A propeller is held on a 3.17 mm motor shaft by a slit collet with a threaded stud. This part closes the collet and carries the propeller from below.

Heights are from the collet's wide end:

- The collet is 7.2 mm across at 0 and narrows at 10° a side to the 5 mm stud.
- The propeller's lower face lies at 7.4 mm. Its hub is 12.5 mm across, with an 8 mm recess that holds a plastic centring ring, which must not drop out.
- The spinning motor cap lies 0.6 mm below 0; nothing may press on it.
- A nut above pulls the stud up and presses the propeller down.
- The propeller takes up to 0.15 N m, by friction alone.
- Outdoor use; 12,000 a year.

The inner taper matches the collet's 10°, so the nut's pull wedges the slit collet shut on the shaft. It bears over about 5 mm of height. Above it a 5.1 mm bore clears the stud and is small enough to keep the centring ring in the hub.

The top spreads into a flange, 12 mm across and 1.5 mm thick. With friction of 0.2 at a mean radius of 5 mm, 0.15 N m needs 150 N of clamping. The collet's grip on the shaft needs more: at a radius of 1.585 mm and the same friction, 0.15 N m takes 473 N of radial force, and for that the nut must pull 473 × tan(10° + 11.3°) = 185 N. Over the ring between 8 and 12 mm that is 2.9 MPa, gentle on a plastic hub.

The barrel is 9 mm outside, which leaves about 1 mm of wall round the taper's mouth. It starts 0.8 mm above the collet's wide end, so it stays 1.4 mm clear of the motor cap.

I turn it from 6061-T6 bar. Outside and taper come from one chucking, so the collar runs true on the collet; the seat is faced in a second.

The model, in CadQuery:

```python
"""Collar. The collet's wide end, the brief's height 0, lies at z = 29.6 here; z points up to the propeller."""

from math import radians, tan
import cadquery as cq

COLLET_Z = 29.6
COLLET_D = 7.2
COLLET_TAPER = 10
COLLAR_Z, COLLAR_D, DRIVER_D, DRIVER_T, COLLAR_BORE = 30.4, 9, 12, 1.5, 5.1
HUB_Z = 37


def collet_cone(radius):
    """The height at which the collet's taper has this radius."""
    return COLLET_Z + (COLLET_D / 2 - radius) / tan(radians(COLLET_TAPER))


COLLAR_MOUTH = COLLET_D - 2 * (COLLAR_Z - COLLET_Z) * tan(radians(COLLET_TAPER))

bore = COLLAR_BORE / 2
collar = (
    cq.Workplane("XZ")
    .polyline([
        (COLLAR_MOUTH / 2, COLLAR_Z),
        (COLLAR_D / 2 - 0.3, COLLAR_Z),
        (COLLAR_D / 2, COLLAR_Z + 0.3),
        (COLLAR_D / 2, HUB_Z - DRIVER_T),
        (DRIVER_D / 2, HUB_Z - DRIVER_T),
        (DRIVER_D / 2, HUB_Z),
        (bore, HUB_Z),
        (bore, collet_cone(bore)),
    ])
    .close()
    .revolve(360, (0, 0, 0), (0, 1, 0))
)

result = collar
```
